Design the clockwise propeller (seen from above) for a 66 g toy quadcopter; two of its four rotors use it, which makes 200,000 a year. It goes on a plain 1 mm motor shaft. Measured from the shaft's tip, the motor's cover ends 5.1 mm below, and the body's deck, which the blades pass over, is 2.5 mm below at its highest. The next rotor's axis is 59 mm away and carries a propeller of the same size. A light ring turns round the whole craft; where it passes the blades, its inside stays 76.5 mm from its centre, which lies 43.5 mm to the side of the shaft and 19 mm below its tip. At 28,000 rpm it should lift 28 g and take no more than 1.5 mN·m. It'll hit walls and furniture, and owners must be able to pull it off and press on a new one.

Lift wants diameter, and the next rotor and the light ring limit it: 54 mm leaves 59 − 54 = 5 mm between discs. The top of a blade's tip, 0.7 mm above the shaft's, comes within √((43.5 + 27)² + 19.7²) = 73.2 mm of the ring's centre, which leaves 76.5 − 73.2 = 3.3 mm to the ring. PP bends in a knock where a stiffer plastic would chip, and it moulds in one shot with the hub.

The two blades have a 28 mm pitch, held to 32° near the hub, and are widest, 8 mm, at 14 to 17 mm radius. The section is flat underneath and up to 0.9 mm thick, with 0.2 mm edges. Behind the edges it keeps about 0.7 mm, because a thinner blade may not fill. I estimate 28 g of lift at 1.3 mN·m; a thrust stand must confirm it.

The 4 mm hub has a 0.96 mm bore, so it grips the shaft by 0.04 mm and needs no screw. The bore is 4.6 mm deep, which leaves 0.5 mm above the motor's cover. A shallow dimple on top sinks the gate's scar.

The part in CadQuery (millimetres):

```python
"""Propeller CW."""

import math
import cadquery as cq

MOTOR_L = 20
MOTOR_Z = 16
SHAFT_D, SHAFT_OUT = 1, 6
PRESS = 0.04
PROP_D, PROP_Z, HUB_D, HUB_BOTTOM, HUB_TOP, PROP_PITCH = 54, 42, 4, 37.4, 45, 28
BLADE = [(1.2, 2.8), (3, 3.8), (5, 4.9), (8, 6.4), (11, 7.5), (14, 8), (17, 8), (20, 7.4), (22.5, 6.4), (24.4, 5.2), (25.7, 4), (26.5, 2.9), (PROP_D / 2, 1.5)]  # radius, chord
BLADE_T, BLADE_EDGE, BLADE_STEEPEST = 0.9, 0.2, 32
BLADE_SHOULDER, BLADE_NOSE, BLADE_TAIL = 0.7, 0.8, 1.4  # between its rounded nose and tapered tail the section keeps the least wall that fills
DIMPLE_D, DIMPLE_DEEP = 1.2, 0.15  # sinks the scar of a hot tip's gate


def revolved(points):
    """A solid from a section of (radius, z) points, turned about the Z axis."""
    return cq.Workplane("XZ").polyline(points).close().revolve(360, (0, 0, 0), (0, 1, 0))


def blade_plane(x, sense):
    """The plane of a blade's section at x, with its X along the chord; the leading edge is the higher one."""
    pitch = min(math.atan(PROP_PITCH / (2 * math.pi * x)), math.radians(BLADE_STEEPEST))
    return cq.Plane(origin=(x, 0, 0), xDir=(0, math.cos(pitch), sense * math.sin(pitch)), normal=(1, 0, 0))


sense = -1

top, bottom, shaft_end = (z - PROP_Z for z in (HUB_TOP, HUB_BOTTOM, MOTOR_Z + MOTOR_L + SHAFT_OUT))
sections = []
for x, chord in BLADE:
    front, back, low = sense * chord / 2, -sense * chord / 2, -BLADE_EDGE / 2
    nose, tail = front - sense * min(BLADE_NOSE, chord / 4), back + sense * min(BLADE_TAIL, chord / 3)
    section = (
        cq.Workplane(blade_plane(x, sense))
        .moveTo(front, -low)
        .spline(
            [
                (nose, low + BLADE_SHOULDER),
                (front / 5, low + min(BLADE_T, BLADE_SHOULDER + chord / 30)),
                (tail, low + BLADE_SHOULDER),
                (back, -low),
            ],
            includeCurrent=True,
        )
        .lineTo(back, low)
        .lineTo(front, low)
        .close()
    )
    sections.append(section.val())
blade = cq.Workplane(obj=cq.Solid.makeLoft(sections))

hub = revolved([(0, bottom), (HUB_D / 2 - 0.1, bottom), (HUB_D / 2, -1.3), (HUB_D / 2, 1.3), (HUB_D / 2 - 0.1, top), (0, top)])
hub = hub.faces(">Z").edges().fillet(0.8)

bore_r = (SHAFT_D - PRESS) / 2
bore = revolved([(0, bottom), (bore_r + 0.3, bottom), (bore_r, bottom + 0.3), (bore_r, shaft_end), (0, shaft_end)])
dimple = revolved([(0, top - DIMPLE_DEEP), (DIMPLE_D / 2 - DIMPLE_DEEP, top - DIMPLE_DEEP), (DIMPLE_D / 2, top), (0, top)])

result = (
    hub.union(blade)
    .union(blade.rotate((0, 0, 0), (0, 0, 1), 180))
    .cut(bore)
    .cut(dimple)
)
```
